A prosthetic thumb needs a soft, non-slip end that presses objects against the fingertips with up to 20 N and survives being dragged off pockets and bags.

It sits on a rigid plastic stub. Measured from the thumb's last hinge, the stub starts at 13.5 mm with a section of 12.6 × 12.4 mm and tapers to 9 × 8 mm at 25 mm, where it leans 1 mm to the back. It has a neck 1.4 mm deep and 3 mm high at its root, and a 3.5 mm cross hole at 20.4 mm. The finished thumb may reach 35 mm from the hinge and be 20 mm wide. Fifty a year are wanted, for dry indoor use and contact with other people's skin.

Grip and skin contact point to silicone, moulded directly onto the stub. It flows into the neck and through the cross hole, so the cap is keyed and doesn't depend on glue. If all 20 N pulled on the plug in the cross hole alone, its two ends would shear at 20 / (2 × 9.6) = 1.0 MPa.

The rubber is about 4 mm thick in the neck and 3 mm on the stub's sides just above it, and 5 mm covers the stub's end. It is thinnest, about 2.6 mm, over that end's edge on the pad side. The outside is at most 18.9 mm wide and ends at 30 mm, inside the room allowed.

The section is a full oval. On the pad side it slopes back from 8.8 mm at 18 mm height to 3 mm near the end, which gives a slanted face and a rounded tip. The mouth has a rolled rim, standing out by up to 0.45 mm, which thickens the edge where tearing would begin.

The part in FreeCAD (millimetres):

```python
"""Thumb cap."""

import math
import FreeCAD as App
import Part
from FreeCAD import Vector

CAP_Z = 13.5
CAP_ROWS = {  # z, half width, back, pad, fullness
    "long": ((CAP_Z, 8.3, -8.6, 8.6, 3.4), (24, 8.3, -8.6, 9.4, 3.8), (34, 8, -7.2, 11.4, 3.8), (44.5, 7.2, -1.4, 15, 3.4), (50.5, 6.4, 2.8, 16.6, 3), (53.5, 5.2, 5.8, 16.4, 2.6), (55, 2.6, 9.2, 14.2, 2.2)),
    "medium": ((CAP_Z, 8.3, -8.6, 8.6, 3.4), (21, 8.3, -8.5, 9.4, 3.8), (28.5, 8, -6.8, 11.6, 3.8), (37, 7.2, -1, 15.4, 3.4), (42.5, 6.4, 3.2, 17.2, 3), (45.5, 5.2, 6.2, 17, 2.6), (47, 2.6, 9.6, 14.8, 2.2)),
    "short": ((CAP_Z, 8.2, -8.5, 8.5, 3.4), (18.5, 8.1, -8.2, 9.1, 3.8), (24, 7.7, -6.4, 10.8, 3.8), (31, 7, -1.8, 13.8, 3.4), (35.5, 6.2, 1.8, 15.2, 3), (38.5, 5, 4.8, 15, 2.6), (40, 2.5, 8, 12.8, 2.2)),
    "thumb": ((CAP_Z, 9, -8.7, 8.7, 3.2), (18, 9.2, -8.8, 8.8, 3.2), (22.5, 8.8, -8.6, 7.6, 3), (26, 7.6, -7.8, 5.6, 2.8), (28.5, 5.6, -6.4, 3, 2.5), (30, 2.6, -4.2, 0, 2.2))}
CAP_LIP = ((0, 0.15), (1.2, 0.45), (2.6, 0.2), (4, -0.9))  # the rolled rim of a cap's mouth: height, and how far it stands out
NAILS = {"long": ((33, -7.4), (53, 5.6)), "medium": ((27.5, -7), (45, 6)), "short": ((23, -6.6), (38, 4.6))}  # a flat facet between two (z, y)
CORES = {"long": (47, 8), "medium": (40, 8), "short": (33.5, 6.8), "thumb": (25, -1)}  # the core's end: z and y
CORE_ROOT, CORE_END, BEAD, CAP_KEY_D = (12.6, 12.4, 4.5), (9, 8, 3), (1.4, 3), 3.5  # width, depth, corner; the neck: depth and height


def spline(points, start, end):
    """A smooth cubic edge through points at parameters 0, 1, 2..., with the exact tangents start and end."""
    n = len(points) - 1
    rows = [(points[0] + start * (1 / 3), 0)]  # each pole is d - e * the next pole
    for k in range(1, n):
        a, b, c = 3 if k == 1 else 2, 7 if k in (1, n - 1) else 8, 3 if k == n - 1 else 2
        d, e = rows[-1]
        m = b - a * e
        rows.append(((points[k] * 12 - d * a) * (1 / m), c / m))
    poles = [points[-1], points[-1] - end * (1 / 3)]
    for d, e in reversed(rows):
        poles.append(d - poles[-1] * e)
    poles.append(points[0])
    poles.reverse()
    curve = Part.BSplineCurve()
    curve.buildFromPolesMultsKnots(poles, [4] + [1] * (n - 1) + [4], [float(k) for k in range(n + 1)], False, 3)
    return curve.toShape()


def section(z, x0, x1, y0, y1, n):
    """A full oval at height z. n: 2 is an ellipse, 4 is nearly square."""
    edges = []
    for side in (1, -1):
        turns = [k * math.pi / 400 for k in range(401)]
        fine = [Vector((x0 + x1) / 2 + side * (x1 - x0) / 2 * (math.sin(t) ** (2 / n) if 0 < k < 400 else 0),
                       (y0 + y1) / 2 + (y1 - y0) / 2 * math.copysign(abs(math.cos(t)) ** (2 / n), math.cos(t)), z) for k, t in enumerate(turns)]
        run = [0]
        for a, b in zip(fine, fine[1:]):
            run.append(run[-1] + (b - a).Length)
        points = [fine[0]]
        for k in range(1, 12):
            s = run[-1] * k / 12
            i = sum(r <= s for r in run) - 1
            points.append(fine[i] + (fine[i + 1] - fine[i]) * ((s - run[i]) / (run[i + 1] - run[i])))
        points.append(fine[-1])
        edges.append(spline(points, *(Vector(way * side * run[-1] / 12, 0, 0) for way in (1, -1))))
    return Part.Wire(edges)


def body(rows, count=14):
    """A smooth solid along z through rows (z, x0, x1, y0, y1, n), lofted at even steps so that it doesn't bulge."""
    steps = [math.hypot(b[0] - a[0], max(abs(v - u) for u, v in zip(a[1:5], b[1:5]))) for a, b in zip(rows, rows[1:])]
    rates = [[(v - u) / h for u, v in zip(a, b)] for a, b, h in zip(rows, rows[1:], steps)]
    slopes = [rates[0], *([2 * p * q / (p + q) if p * q > 0 else 0 for p, q in zip(a, b)] for a, b in zip(rates, rates[1:])), rates[-1]]
    wires = []
    for i in range(count):
        s, k = i * sum(steps) / (count - 1), 0
        while k < len(steps) - 1 and s > steps[k]:
            s, k = s - steps[k], k + 1
        t, h = s / steps[k], steps[k]
        wires.append(section(*((1 + 2 * t) * (1 - t) ** 2 * a + t * (1 - t) ** 2 * h * p + t * t * (3 - 2 * t) * b + t * t * (t - 1) * h * q
                               for a, b, p, q in zip(rows[k], rows[k + 1], slopes[k], slopes[k + 1]))))
    return Part.makeLoft(wires, True, False, False, 8)


def rod(d, start, end):
    way = Vector(*end) - Vector(*start)
    return Part.makeCylinder(d / 2, way.Length, Vector(*start), way)


def rounded_rectangle(width, depth, corner, y, z):
    """A wire at height z, centred on (0, y)."""
    arcs = []
    for k, (i, j) in enumerate(((1, 1), (-1, 1), (-1, -1), (1, -1))):
        middle = Vector(i * (width / 2 - corner), y + j * (depth / 2 - corner), z)
        arcs.append(Part.makeCircle(corner, middle, Vector(0, 0, 1), 90 * k, 90 * k + 90))
    edges = []
    for k in range(4):
        edges += [Part.makeLine(arcs[k - 1].Vertexes[-1].Point, arcs[k].Vertexes[0].Point), arcs[k]]
    return Part.Wire(edges)


def core(size):
    """The tapered stub that a cap is cast on. The silicone fills a neck at its root and a hole through its middle, so the cap can't be pulled off."""
    (z, y), (depth, height) = CORES[size], BEAD
    parts = []
    for start, end, inset in ((CAP_Z, CAP_Z + height, depth), (CAP_Z + height, z, 0)):
        wires = []
        for level in (start, end):
            part_way = (level - CAP_Z) / (z - CAP_Z)
            width, thickness, corner = (a + (b - a) * part_way for a, b in zip(CORE_ROOT, CORE_END))
            wires.append(rounded_rectangle(width - 2 * inset, thickness - 2 * inset, corner - inset, y * part_way, level))
        parts.append(Part.makeLoft(wires, True, True))
    key = rod(CAP_KEY_D, *((side * CORE_ROOT[0], 0.6 * y, CAP_Z + 0.6 * (z - CAP_Z)) for side in (1, -1)))
    return parts[0].fuse(parts[1]).cut(key)


def cap_body(size):
    _, half, back, pad, n = CAP_ROWS[size][0]
    cap = body(tuple((z, -half, half, back, pad, n) for z, half, back, pad, n in CAP_ROWS[size]), 16)
    lip = body(tuple((CAP_Z + up, -half - out, half + out, back - out, pad + out, n) for up, out in CAP_LIP), 6)
    cap = cap.fuse(lip).removeSplitter()
    if size in NAILS:
        (z0, y0), (z1, y1) = NAILS[size]
        waste = Part.makeBox(200, 200, 100, Vector(-100, -100, -100))
        waste.Placement = App.Placement(Vector(0, y0, z0), App.Rotation(Vector(0, 0, 1), Vector(0, z1 - z0, y0 - y1))) * waste.Placement
        cap = cap.cut(waste)
    return cap


size = "thumb"

result = cap_body(size).cut(core(size))
Part.show(result)
```
